Wanted: the spring of a device that tugs the hand. Two servos turn its ends until it snaps from one bow to the other.
- Servo axes are 106 mm apart. Over each, jaws grip 9 mm of its length, with two M2 screws 6 mm apart across its width.
- Relaxed, the ends leave the line between the axes at 70 degrees.
- The middle must travel at least 117 mm from bow to bow.
- A fitting pinches the middle, with 20.4 mm between its lands.
- Before the snap, the tightest bend is expected to have a radius of 14 mm.
- Each servo stalls at 0.25 N m; winding should take less than half of that.
- It must last 500 snaps. Five devices a year, plus replacements.

Hard spring steel can bend to R14 without setting. At 48 to 51 HRC it yields at about 1,440 MPa. A thickness of 0.15 mm gives 210,000 x 0.075 / 14 = 1,125 MPa, while 0.2 mm would give 1,500.

The width of 20 mm leaves 0.2 mm at each land. The winding moment is then about 1,181 N mm² / 14 mm = 84 N mm, a third of stall.

With 172 mm between the axes the bow sags 59 mm, so the middle travels about 119 mm. A 9 mm tail beyond each axis makes the length 190 mm.

The strip is laser cut along the grain from hardened stock and is flat when free. The cut edges are polished, since the beam leaves a rim that starts cracks. The only holes lie inside the jaws, where nothing bends. Corners are R3. The 500 snaps are still to be tested.

The model, in FreeCAD:

```python
"""Strip."""

import FreeCAD as App
import Part
from FreeCAD import Vector
from math import cos, radians, sin

M2_CLEAR = 2.2
SERVO_SPAN = 106
ANGLE_H = 23
CLAMP_PITCH = 6
STRIP_L, STRIP_W, STRIP_T = 190, 20, 0.15
STRIP_FLAT, STRIP_LINK, STRIP_CORNER = 6, 0.5, 3
STRIP_ARCS = [(34, 42), (62, 20), (140, 8)]
STRIP_EXIT = sum(angle for _, angle in STRIP_ARCS)
CLAMP_Z = ANGLE_H - STRIP_W / 2
CLAMP_HOLES = (CLAMP_Z - CLAMP_PITCH / 2, CLAMP_Z + CLAMP_PITCH / 2)


def turned(vector, angle):
    """The vector turned about Z."""
    return App.Rotation(Vector(0, 0, 1), angle).multVec(vector)


def walk(start, heading, course):
    """Place and heading at the start and after each stretch of a course."""
    stations = [(start, heading)]
    for move in course:
        at, way = stations[-1]
        radius, angle = move if isinstance(move, tuple) else (0, 0)
        chord = 2 * radius * sin(radians(abs(angle) / 2)) if angle else move
        stations.append((at + turned(Vector(chord, 0, 0), way + angle / 2), way + angle))
    return stations


def run_length(course):
    return sum(move[0] * radians(abs(move[1])) if isinstance(move, tuple) else move for move in course)


def lead_in(end, heading, course):
    """Where and how a course must start so as to reach end with that heading."""
    back = [(move[0], -move[1]) if isinstance(move, tuple) else move for move in reversed(course)]
    start, way = walk(end, heading + 180, back)[-1]
    return start, way - 180


def band_section(start, heading, course, thickness):
    stations = walk(start, heading, course)
    edges = [[at + turned(Vector(0, side * thickness / 2, 0), way) for at, way in stations] for side in (-1, 1)]
    sides = []
    for edge in edges:
        curves = []
        for move, (_, way), a, b in zip(course, stations, edge, edge[1:]):
            if isinstance(move, tuple):
                quarter = move[1] / 4
                half_chord = (b - a).Length / (2 * cos(radians(quarter)))
                middle = a + turned(Vector(half_chord, 0, 0), way + quarter)
                curves.append(Part.Arc(a, middle, b).toShape())
            else:
                curves.append(Part.LineSegment(a, b).toShape())
        sides.append(curves)
    first_end = Part.LineSegment(edges[1][0], edges[0][0]).toShape()
    last_end = Part.LineSegment(edges[0][-1], edges[1][-1]).toShape()
    return Part.Face(Part.Wire([*sides[0], last_end, *reversed(sides[1]), first_end]))


def strip_course():
    """The strip's course, and the tail beyond each servo axis."""
    bow = [STRIP_ARCS[0], STRIP_LINK, STRIP_ARCS[1], STRIP_LINK, STRIP_ARCS[2]]
    bow_end = walk(Vector(STRIP_FLAT / 2, 0, 0), 0, bow)[-1][0]
    to_axis = (SERVO_SPAN / 2 - bow_end.x) / cos(radians(STRIP_EXIT))
    leg = (STRIP_L - STRIP_FLAT) / 2 - run_length(bow)
    return [leg, *bow[::-1], STRIP_FLAT, *bow, leg], leg - to_axis


STRIP_COURSE, STRIP_TAIL = strip_course()
STRIP_BAND = (*lead_in(Vector(-SERVO_SPAN / 2, 0, 0), -STRIP_EXIT, [STRIP_TAIL]), STRIP_COURSE)

section = band_section(*STRIP_BAND, STRIP_T)
strip = section.translated(Vector(0, 0, -STRIP_W / 2)).extrude(Vector(0, 0, STRIP_W))
strip = strip.makeFillet(STRIP_CORNER, sorted(strip.Edges, key=lambda e: e.Length)[:4])
for side in (-1, 1):
    axis = turned(Vector(0, 1, 0), side * STRIP_EXIT)
    for z in CLAMP_HOLES:
        clamp = Vector(side * SERVO_SPAN / 2, 0, z - CLAMP_Z)
        strip = strip.cut(Part.makeCylinder(M2_CLEAR / 2, 1, clamp - axis * 0.5, axis))

result = strip
Part.show(result)
```
